This cap holds a hub motor's fixed axle in a robot's suspension arm and stops it from turning. The axle is 17 mm thick with a flat 7 mm below its axis, and lies in a slot of the 30 mm wide arm that is open downward; the arm's underside is 6.5 mm below the axis and has M5 threads 8 mm either side of the arm's middle along the axle and 15 mm either side across it. The motor's peak torque is 15 N m in both directions, on floors that are mopped daily. There are two in each robot, so 3,000 a year.

Torque tries to roll the flat against the cap. The flat is 9.6 mm wide, so 15 N m presses on its edge with 15 / 0.0048 = 3.1 kN.

A plain block of S235 can take that: 30 x 46 mm and 10 mm thick, sawn from bright flat bar and drilled in a jig. The screws' own pull bends it more than the torque does, since it rests on the flat alone. Tightened to 3 N m, each M5 pulls with about 3 kN, and the 12 kN of all four keep the flat seated against those 3.1 kN. The two screws on one side, with 0.5 kN more from the torque, pull 10.2 mm outside the flat's edge: 66 N m, which over 500 mm³ is 132 MPa, against a yield of 235 MPa. The 6 N m usual for M5 would make that about 254 MPa and bend the cap for good, so the drawing must call for 3 N m.

The cap bears on the flat alone and stays 0.5 mm clear of the arm. All the force of the four screws therefore reaches the axle, whatever the tolerances of flat and slot. The holes are 5.5 mm, so the cap can settle flat before it is tightened.

Tumbling takes off the saw's burrs, and zinc plating guards against mop water.

CAD program (CadQuery, mm):

```python
"""Axle cap. Presses on the flat of the motor's axle.

Its top face lies on z = 0, which is the flat, 7 mm below the axle's axis; the axle runs along x.
"""

import cadquery as cq

CLEAR = {3: 3.4, 4: 4.5, 5: 5.5, 6: 6.6, 10: 10.5}  # clearance holes
ARM_W = 30
CAP_L = 46
CAP_T = 10
CAP_SCREWS = (16, 30)

result = (
    cq.Workplane("XY")
    .rect(ARM_W, CAP_L)
    .rarray(*CAP_SCREWS, 2, 2)
    .circle(CLEAR[5] / 2)
    .extrude(-CAP_T)
)
```
